This conductor takes 800 A from the highest of four cross bars down to a cable lug, past the three lower bars, whose front faces lie in the same plane. From the top bar's middle line (down positive), the bars are 57 mm wide at 0, 78, 156 and 234 mm; 3/8 in bolts stand 12 mm above the line at ±15 mm across; an insulator with a 5/16 in screw waits at 277 mm, 34 mm before the bars' faces; and the lug's foot covers 295 to 375 mm, with two 3/8 in bolts at 308.5 mm, ±15 mm across. Other poles need 19 mm of air, the next conductor runs beside it at a pitch of 80 mm, the cables hang 150 N on the lug, and 3,000 are made a year.

The lower bars belong to other poles, so the conductor has to step forward before it reaches the second one. Its knee lies 19.5 mm below the top bar's middle line, and from there it rises 34 mm at 45 degrees. The tightest spot is between the slope and the second bar's upper edge: 19.5 mm. A later knee would eat into that.

The section is 57 x 12 mm, or 684 mm², which gives 1.17 A/mm². At a pitch of 80 mm it leaves 23 mm to the next conductor. I use flat aluminium bar, 1050-H14, drilled, bent and tinned. Both bends have an 18 mm inside radius, one and a half times the thickness.

The lower end runs to 362 mm, so the lug's foot bears on it for more than 50 mm below its bolts, which steadies it under the cables' pull.

The part in FreeCAD (millimetres):

```python
"""Connector A."""

from math import radians, tan
import FreeCAD as App
import Part
from FreeCAD import Vector

CLEAR_516 = 8.7
CLEAR_38 = 10.3
BUS_Z = 813
LUG_SUPPORT_Z = 653
BAR_W = 57
BAR_PITCH = 78
BAR_Z = [BUS_Z + (1.5 - i) * BAR_PITCH for i in range(4)]
LINK_W = 57
LINK_T = 12
LINK_R = 18
LINK_RISE, LINK_ANGLE, LINK_KNEE, LINK_END = (34, 34, 34, 0), 45, 19.5, 568  # offsets over the other bars
PAIR, BOLT_UP, LUG_Z = (-15, 15), 12, 621.5  # two bolts or barrels side by side


def connector_holes(pole):
    """x, y, height of the face and diameter."""
    top, face = BAR_Z[pole], LINK_T + LINK_RISE[pole]
    return [*[(x, -BOLT_UP, LINK_T, CLEAR_38) for x in PAIR], (0, top - LUG_SUPPORT_Z, face, CLEAR_516),
            *[(x, top - LUG_Z, face, CLEAR_38) for x in PAIR]]


pole = 0

rise, end = LINK_RISE[pole], BAR_Z[pole] - LINK_END
start = -BAR_W / 2
run = rise / tan(radians(LINK_ANGLE))
shift = LINK_T / 2 * tan(radians(LINK_ANGLE / 2))  # from the middle line's corner to the faces' corners

lower = [(LINK_KNEE + shift, 0), (LINK_KNEE + run + shift, rise)]
upper = [(LINK_KNEE + run - shift, rise + LINK_T), (LINK_KNEE - shift, LINK_T)]

outline = [(start, 0), *lower, (end, rise), (end, rise + LINK_T), *upper, (start, LINK_T), (start, 0)]
profile = Part.makePolygon([Vector(-LINK_W / 2, y, z) for y, z in outline])
link = Part.Face(profile).extrude(Vector(LINK_W, 0, 0))

# inside and outside radii of the two bends
for (y, z), radius in zip(lower + upper, (LINK_R + LINK_T, LINK_R, LINK_R + LINK_T, LINK_R)):
    corner = Vector(0, y, z)
    edge = min(link.Edges, key=lambda e: e.CenterOfMass.distanceToPoint(corner))
    link = link.makeFillet(radius, [edge])

for x, y, z, d in connector_holes(pole):
    link = link.cut(Part.makeCylinder(d / 2, LINK_T, Vector(x, y, z - LINK_T)))

result = link
Part.show(result)
```
